Above the side frame of a crawler, a small roller holds up the returning track, and a pair of these supports, 480 a year in all, carries its fixed shaft. The shaft's axis is 293 mm above the ground; it is 125.3 mm long, 22 mm in diameter at its ends and tapped M12 in both, and the two supports stand 127.3 mm apart inside, with a slotted shim of about 1 mm, picked to fit, to fill the gap at each end of the shaft. Each support stands on the 6.35 mm edge of a frame wall at 246 mm, in a notch 68.4 mm wide, while the track's shoes pass overhead at about 373 mm; a taut track presses the roller down with up to about 1.5 kN, and the place is full of mud.

Half of 1.5 kN on each support is little for an M12 bolt, so the shaft needs no seat here, only a 13.5 mm clearance hole and the clamp of the bolt. That allows a plain flat plate, laser-cut from S355.

I take 6.35 mm, the same as the wall below, so that the plate continues the wall and both faces stay flush for the weld. It is 68 mm wide, which leaves 0.2 mm at each side of the notch, and the notch itself locates it.

From its foot at 246 mm it rises to 320 mm. This leaves 20 mm of metal above the hole and some 50 mm under the shoes. The two upper corners are clipped by 15 mm, where they would carry nothing.

The part in build123d (millimetres):

```python
"""Carrier lug: x along the track, y up from the shaft's axis, which is 293 mm above the ground."""

from build123d import *

CARRIER_Z = 293
THIN = 6.35
M12_CLEAR = 13.5
LUG_WIDTH = 68
LUG_FOOT = 246
LUG_TOP = 320
LUG_CLIP = 15

with BuildPart() as lug:
    with BuildSketch() as outline:
        with Locations((0, LUG_FOOT - CARRIER_Z)):
            Rectangle(LUG_WIDTH, LUG_TOP - LUG_FOOT, align=(Align.CENTER, Align.MIN))
        chamfer(outline.vertices().group_by(Axis.Y)[-1], LUG_CLIP)
        Circle(M12_CLEAR / 2, mode=Mode.SUBTRACT)
    extrude(amount=THIN)

result = lug.part
```
